A car's exhaust turns 37° and narrows just ahead of its flexible joint; this is one of the two shells that form that passage, the one on the −Y side. The datum is the centre of the inlet, Z along the incoming flow and X towards the turn. At the inlet it meets a tube of 100 mm outside diameter and 97 mm bore. The flexible joint's socket has its mouth at X 19.6, Z 58.5, square to the turned flow; it is 80.3 mm in diameter and 8 mm deep, with a 77 mm bore beyond. The second shell meets this one on the plane Y = 0. All joints must hold gas at 815 °C and 0.7 bar, with at least 70 mm clear bore and no sharp-edged step above 1 mm facing the flow. 1,500 are needed a year.

The largest 37° bend that fits between these ends has a radius of 97 mm. That is under one tube diameter, too tight for a mandrel bend, and it leaves no length for narrowing. So the bend and the taper are formed together in sheet.

The shell is 1.5 mm stainless steel 304, drawn from a laser-cut blank, restruck and trimmed. Splitting on the plane of the bend leaves a half that opens towards the press, with no undercut. A simple draw tool pays at 1,500 a year.

The centre line has a 7 mm straight, then a 76 mm radius, while the outside narrows from 100 to 87 mm. A shoulder with 7 mm radii drops to a 79.5 mm spigot. The shoulder seats in the socket's mouth and centres there, with the spigot 7.3 mm deep, just short of the floor. Its 76.5 mm bore opens into 77 mm, so no edge faces the gas. The seam edge stops 0.07 mm short of the split plane, as half the weld's root gap.

The model, in FreeCAD:

```python
"""Reducer top."""

from math import acos, cos, degrees, radians, sin

import FreeCAD as App
import Part
from FreeCAD import Vector

TUBE_D = 100
WALL, ROOT_GAP = 1.5, 0.14
REDUCER_LEAD = 7
REDUCER_R = 76
REDUCER_ANGLE = 37
REDUCER_DS = (TUBE_D, 98, 94, 90.5, 88, 87)  # at its mouth, and at even steps round the bend
SPIGOT_D, SPIGOT_L, SHOULDER_R = 79.5, 5, 7  # it enters the flex until its shoulder seats and centres in the cuff's mouth


def bent(radius, angle):
    """The section that lies so far round a bend which starts along Z and turns toward X."""
    return App.Placement(Vector(0, 0, 0), App.Rotation(Vector(0, 1, 0), angle), Vector(radius, 0, 0))


STEPS = len(REDUCER_DS) - 2
STATIONS = [
    App.Placement(),
    *[
        App.Placement(Vector(0, 0, REDUCER_LEAD), App.Rotation()) * bent(REDUCER_R, REDUCER_ANGLE * k / STEPS)
        for k in range(STEPS + 1)
    ],
]
SHOULDER_ANGLE = degrees(acos(1 - (REDUCER_DS[-1] - SPIGOT_D) / 4 / SHOULDER_R))
SHOULDER_L = 2 * SHOULDER_R * sin(radians(SHOULDER_ANGLE))


def reducer_form(inset):
    """The reducer filled to its axis: the tapering bend, the shoulder, and the spigot that enters the flex."""
    sections = []
    for place, diameter in zip(STATIONS, REDUCER_DS):
        section = Part.Wire(Part.makeCircle(diameter / 2 - inset))
        section.Placement = place
        sections.append(section)
    bend = Part.makeLoft(sections, True, False, False, 8)

    end_r = REDUCER_DS[-1] / 2 - inset
    spigot_r = SPIGOT_D / 2 - inset
    inward_r = SHOULDER_R - inset
    outward_r = SHOULDER_R + inset
    angle = radians(SHOULDER_ANGLE)

    top_axis = Vector(0, 0, SHOULDER_L + SPIGOT_L)
    top = Vector(spigot_r, 0, SHOULDER_L + SPIGOT_L)
    neck = Vector(spigot_r, 0, SHOULDER_L)
    neck_mid = Vector(spigot_r + outward_r * (1 - cos(angle / 2)), 0, SHOULDER_L - outward_r * sin(angle / 2))
    middle = Vector(end_r - inward_r * (1 - cos(angle)), 0, inward_r * sin(angle))
    end_mid = Vector(end_r - inward_r * (1 - cos(angle / 2)), 0, inward_r * sin(angle / 2))
    end = Vector(end_r, 0, 0)
    profile = Part.Wire([
        Part.makeLine(top_axis, top),
        Part.makeLine(top, neck),
        Part.Arc(neck, neck_mid, middle).toShape(),
        Part.Arc(middle, end_mid, end).toShape(),
        Part.makeLine(end, Vector(0, 0, 0)),
        Part.makeLine(Vector(0, 0, 0), top_axis),
    ])
    spigot = Part.Face(profile).revolve(Vector(0, 0, 0), Vector(0, 0, 1), 360)
    spigot.Placement = STATIONS[-1]
    return bend.fuse(spigot)


side = -1

# two pressed and trimmed halves with their seams dressed flush
half_space = Part.makeBox(
    4 * TUBE_D,
    TUBE_D,
    4 * TUBE_D,
    Vector(-2 * TUBE_D, side * (ROOT_GAP + TUBE_D) / 2 - TUBE_D / 2, -2 * TUBE_D),
)
half = reducer_form(0).cut(reducer_form(WALL)).common(half_space).removeSplitter()

result = half
Part.show(result)
```
